- A lift-out bed in which two conveyor screws carry hot rice forward to a roller.
- Datum: the plane of the screw axes, x ±40, which rises 15° to the front; s forward along it, z up and square to it.
- Screws: 74 mm across at most; 18 mm hubs enter at the rear, ahead of couplings that end at s 3. Their 12 mm front ends, s 291 to 300, must be carried. To come out, a screw moves 16 mm forward, which brings an 8 mm neck there, then up.
- Below: a heated casting, radius 44.5 about each axis.
- Tub: ledges at z 55, x ±98 to ±113; rear wall at s −6; side pockets to x ±134, s 135 to 280.
- Roller: axis across at s 343, z 17, radius 36, on a 12 mm shaft that runs out through both side walls. Rice drops beneath it, beyond s 328.
- Beside it, blocks at x ±101.5 have upright grooves at s 327.5, 10.5 wide and 5 deep.
- Over it, a lift-off cover, 192 mm wide, sits on the trough at z 17. Two slots in it, 3 × 18.2 mm at x ±90.3, s 319, take fins of the trough.
- Load: 90 N of rice, 200 N of forward drag, 85 °C. Washed daily; 2,000 a year.

I mould it in polypropylene, 2.5 mm thick: two half pipes of 38.8 mm radius, which leave 1.8 mm round the flights, with a low rib between them. Above, the walls open to a flange on the tub's ledges, and six feet stand on the casting.

Heat decides where it is held. From the grooves to the rear it grows 330 mm × 65 K × 0.0001 = 2.1 mm. So two lugs in the grooves take the drag, and the rear end stays free, with 4 mm to the couplings and 3 mm to the tub. Each lug carries 100 N: it bears on its groove at about 2 MPa and bends at about 4 MPa at its root, a third of polypropylene's yield at 85 °C.

Each screw's front end runs in a saddle with a 12.5 mm bore under an 8.4 mm throat. The 12 mm end can't ride up; the neck lifts through. The saddle stands across the rice, so a gusset reaching 26 mm braces it from the front.

Bores and rear holes are drilled in line after moulding, which saves slides. Handles on the flange reach into the side pockets.

The model, in CadQuery:

```python
"""Trough. y runs to the rear, so the brief's s is -y; x and z are the brief's. ROLLER_Y and ROLLER_Z are places in the whole product, which FEED turns into these."""

from math import radians, sin, tan
import cadquery as cq

WALL, THIN_WALL, RIB = 3, 2.5, 1.6
STEP_V = 55
FEED_TILT = 15
FEED = cq.Location((0, 235, 247), (1, 0, 0), -FEED_TILT)
SCREW_X = 40
SCREW_CORE = 18
SADDLE_Y, SADDLE_SIZE, SADDLE_TOP, SADDLE_BORE, SADDLE_THROAT = -298.2, (30, 3.6), 10, 12.5, 8.4  # each screw's front end runs in a keyhole of the trough
GUSSET_TOP, GUSSET_REACH = -8, 26  # a rib in each saddle's lee holds it upright against the rice
TROUGH_R, TROUGH_BACK, TROUGH_MOUTH, TROUGH_FLANGE, TROUGH_END, RIB_END, TROUGH_LIP = 38.8, -7, (35, 95), 106, -300, -319, -327
TROUGH_FLARE, TROUGH_TAIL = 3, 3  # hot, the trough grows 2 to the rear from its stops: it has 4 to the couplings, and its rim 3 to the tub
STOP_Y = 15.5
STOP_SIZE = (10, 13)
STOP_X = 105.3
TROUGH_FEET, FLANGE_GAP = (-40, -165, -280), 2.5  # FLANGE_GAP: the lower flange ends before the upper begins, so the mould shuts on a slope between them
COVER_HALF = 96
COVER_STEP = (-333, 49)
COVER_POST = (90.3, -319)
COVER_POST_SIZE = (2.8, 18)
HEATER_R = 44.5
HEATER_TOP = 40
HEATER_END = -292
ROLLER_Y = -92
ROLLER_Z = 352
ROLLER_R = 36
ROLLER_IN_FEED = cq.Vector((FEED.inverse * cq.Location((0, ROLLER_Y, ROLLER_Z))).toTuple()[0])
SIDES = (-1, 1)

SIDE = "YZ"  # (y, z), heights along +x
FRONT = "XZ"  # (x, z), heights along -y


def profile(plane, corners):
    """A closed wire through the corners (a, b) or (a, b, radius)."""
    points, marks = [cq.Vector(*c[:2]) for c in corners], []
    for k, (corner, point) in enumerate(zip(corners, points)):
        back, ahead = (points[k - 1] - point).normalized(), (points[(k + 1) % len(points)] - point).normalized()
        if len(corner) < 3 or corner[2] <= 0:
            marks.append([point])
            continue
        half, r = back.getAngle(ahead) / 2, corner[2]
        marks.append([point + back * (r / tan(half)), point + (back + ahead).normalized() * (r / sin(half) - r), point + ahead * (r / tan(half))])
    path = plane.moveTo(marks[-1][-1].x, marks[-1][-1].y)
    for mark in marks:
        path = path.lineTo(mark[0].x, mark[0].y)
        if len(mark) == 3:
            path = path.threePointArc(mark[1], mark[2])
    return path.close()


def both_sides(*corners):
    """The corners of a right half, followed by those of its mirror image."""
    return [*corners, *((-c[0], *c[1:]) for c in reversed(corners) if c[0])]


def grown(corners, by):
    """Anticlockwise corners, with every side moved outward."""
    points, moved = [cq.Vector(*c[:2]) for c in corners], []
    for k, (corner, point) in enumerate(zip(corners, points)):
        a, b = (point - points[k - 1]).normalized(), (points[(k + 1) % len(points)] - point).normalized()
        place = point + cq.Vector(a.y + b.y, -a.x - b.x) * (by / (1 + a.dot(b)))
        radius = len(corner) > 2 and corner[2] and max(corner[2] + (by if a.cross(b).z > 0 else -by), 0.3)
        moved.append((place.x, place.y, radius))
    return moved


def oblong(x0, x1, y0, y1, r=0):
    return [(x0, y0, r), (x1, y0, r), (x1, y1, r), (x0, y1, r)]


def centred(at, size, r=0):
    return oblong(at[0] - size[0] / 2, at[0] + size[0] / 2, at[1] - size[1] / 2, at[1] + size[1] / 2, r)


def pad(corners, start, end, draft=0, on="XY"):
    """The outline extruded from start to end, narrowing by the draft angle."""
    base = profile(cq.Workplane(on).workplane(offset=start), corners)
    if not draft:
        return base.extrude(end - start)
    tip = grown(corners, -abs(end - start) * tan(radians(draft)))
    return profile(base.workplane(offset=end - start), tip).loft(ruled=True)


def trim(body, point, normal, inset=0):
    """Takes off all that lies beyond a plane."""
    origin = cq.Vector(*point) - cq.Vector(*normal).normalized() * inset
    return body.cut(cq.Workplane(cq.Plane(origin, normal=normal)).rect(1000, 1000).extrude(1000))


def twin_trough(r, walls, start, end):
    """Two half pipes round the screws, under walls that rise through the (x, z) given."""
    twin = pad(both_sides((SCREW_X + r, 0), *walls), -start, -end, on=FRONT)
    for side in SIDES:
        x = side * SCREW_X
        twin = twin.union(
            cq.Workplane(FRONT, origin=(0, start, 0))
            .moveTo(x - r, 0)
            .threePointArc((x, -r), (x + r, 0))
            .close()
            .extrude(start - end)
        )
    return twin


def trough_body(by):
    (knee, mouth), top, nose = TROUGH_MOUTH, STEP_V + WALL, ROLLER_IN_FEED.y - 42.5
    walls = [(80 + by, knee - 0.3 * by), (mouth + 1.2 * by, top)] + ([] if by else [(mouth + 1, top + 2)])
    back, flare = TROUGH_BACK - THIN_WALL + by, (TROUGH_FLARE - 0.01 * knee) / (top - knee)
    length = [(nose - 20, -60), (back - 0.6, -60), (back + 0.01 * knee, knee), (back + TROUGH_FLARE + 5 * flare, top + 5), (nose - 20, top + 5)]
    body = twin_trough(TROUGH_R + by, walls, 5, nose - 10).intersect(pad(length, -120, 120, on=SIDE))
    return trim(body, (0, nose, 0), (0, -1, -0.02), -by)


def trough_outlet():
    return pad([(-430, -70), (TROUGH_LIP + 2, -70), (TROUGH_LIP - 1.1, -12), (-430, -12)], -100, 100, on=SIDE)


def saddle_throat(side):
    """A slot with a round end, open upward, whose flanks flare into a lead-in."""
    half = SADDLE_THROAT / 2
    corners = both_sides((half - 0.1, -half, half - 0.2), (half + 0.05, SADDLE_TOP - 3), (half + 2.5, SADDLE_TOP + 1))
    return pad([(x + side * SCREW_X, *rest) for x, *rest in corners], -SADDLE_Y - 3, -SADDLE_Y + 3, on=FRONT)


def shaft_notch():
    """Room for the roller's shaft in the trough."""
    y, z = ROLLER_IN_FEED.y, ROLLER_IN_FEED.z
    return pad([(y - 9, z + 1), (y, z - 17, 5.5), (y + 9, z + 1)], -105, 105, on=SIDE)


def trough_stop(side):
    """A lug, hollow from below."""
    (wide, high), axis = STOP_SIZE, ROLLER_IN_FEED
    plan = oblong(*sorted((side * 76, side * STOP_X)), axis.y + STOP_Y - wide / 2, axis.y + STOP_Y + wide / 2, 1)
    return pad(plan, axis.z, axis.z - high, 0.5).cut(pad(grown(plan, -3), axis.z - THIN_WALL, axis.z - high, -0.5))


def heater_body():
    body = twin_trough(HEATER_R, [(88, HEATER_TOP)], 10, HEATER_END - 5)
    return trim(body, (0, 0.5, 0), (0, 1, -0.025))


def saddle(side):
    gusset = pad(centred((side * SCREW_X, SADDLE_Y - GUSSET_REACH / 2), (RIB, GUSSET_REACH)), GUSSET_TOP, -TROUGH_R - 1, -0.5)
    gusset = trim(gusset, (0, SADDLE_Y - SADDLE_SIZE[1], GUSSET_TOP), (0, -TROUGH_R - GUSSET_TOP, GUSSET_REACH - SADDLE_SIZE[1]))
    return (
        gusset.union(pad(centred((side * SCREW_X, SADDLE_Y), SADDLE_SIZE), SADDLE_TOP, -TROUGH_R - 1, -0.5))
        .intersect(trough_body(1))
        .cut(saddle_throat(side))
    )


def trough_moulding():
    top, axis = STEP_V + WALL, ROLLER_IN_FEED
    trough = trough_body(THIN_WALL).union(pad(oblong(-TROUGH_FLANGE, TROUGH_FLANGE, TROUGH_END, TROUGH_TAIL, 3), STEP_V, top))

    # the lug by which its rear end is lifted
    lug = pad(centred((0, TROUGH_TAIL - 1.7), (30, 2.6)), top, top + 5, 2)
    for side in SIDES:
        lug = trim(lug, (side * 14, 0, top), (side, 0, 1.2))
    trough = trough.union(lug).cut(pad(centred((0, TROUGH_TAIL - 4.2), (12, 1.8), 0.8), STEP_V, top))

    for side in SIDES:
        handle = [(side * 104, -142), (side * 130, -160, 6), (side * 130, -250, 6), (side * 104, -272)]
        grip = [(side * 107, -156), (side * 122, -166, 3), (side * 122, -245, 3), (side * 107, -258)]
        trough = trough.union(pad(handle, STEP_V, top).cut(pad(grip, STEP_V, top)))
        for y, way in ((-147, -0.63), (-267, 0.85)):  # a rib at each of the handle's roots
            root = cq.Plane((side * 101, y, top), (side, way, 0), (0, 0, 1))
            trough = trough.union(pad(oblong(0, 26, -1.2, 1.2, 1), -0.2, 1.4, 10, on=root))

    trough = trough.cut(pad(oblong(-120, 120, -420, TROUGH_END), axis.z, 70))
    trough = trough.union(pad(oblong(-COVER_HALF, COVER_HALF, axis.y - 60, TROUGH_END - FLANGE_GAP, 3), axis.z - THIN_WALL, axis.z))
    for side in SIDES:
        trough = trough.union(trough_stop(side))

    # feet on the heated casting
    heater = heater_body()
    for side in SIDES:
        for y in TROUGH_FEET:
            trough = trough.union(pad(centred((side * SCREW_X, y), (20, 3)), -30, -HEATER_R - 1, 1).intersect(heater))

    trough = trough.cut(trough_body(0))
    trough = trough.union(pad([(-1.3, -6), (1.3, -6), (1, 7), (-1, 7)], -TROUGH_BACK + 1, -RIB_END, on=FRONT))  # the rib between the screws
    trough = (
        trough.cut(trough_outlet())
        .cut(pad(oblong(-30, 30, axis.y - 42.1, RIB_END), -20, 10))
        .cut(cq.Workplane(SIDE).moveTo(axis.y, axis.z).circle(ROLLER_R + 4).extrude(30, both=True))
        .cut(shaft_notch())
    )
    for side in SIDES:  # fins that pass through the roller cover's slots
        trough = trough.union(pad(centred((side * COVER_POST[0], COVER_POST[1]), COVER_POST_SIZE), axis.z, COVER_STEP[1] + 4, 0.5))
    for side in SIDES:  # saddles
        trough = trough.union(saddle(side))
    return trough


TROUGH_HOLES = [(TROUGH_BACK + 1, SCREW_CORE + 2, 12), (SADDLE_Y + 3, SADDLE_BORE, 12)]

result = trough_moulding()
for y, d, depth in TROUGH_HOLES:
    result = result.cut(
        cq.Workplane(FRONT, origin=(0, y + 0.5, 0))
        .pushPoints([(side * SCREW_X, 0) for side in SIDES])
        .circle(d / 2)
        .extrude(depth + 0.5)
    )
```
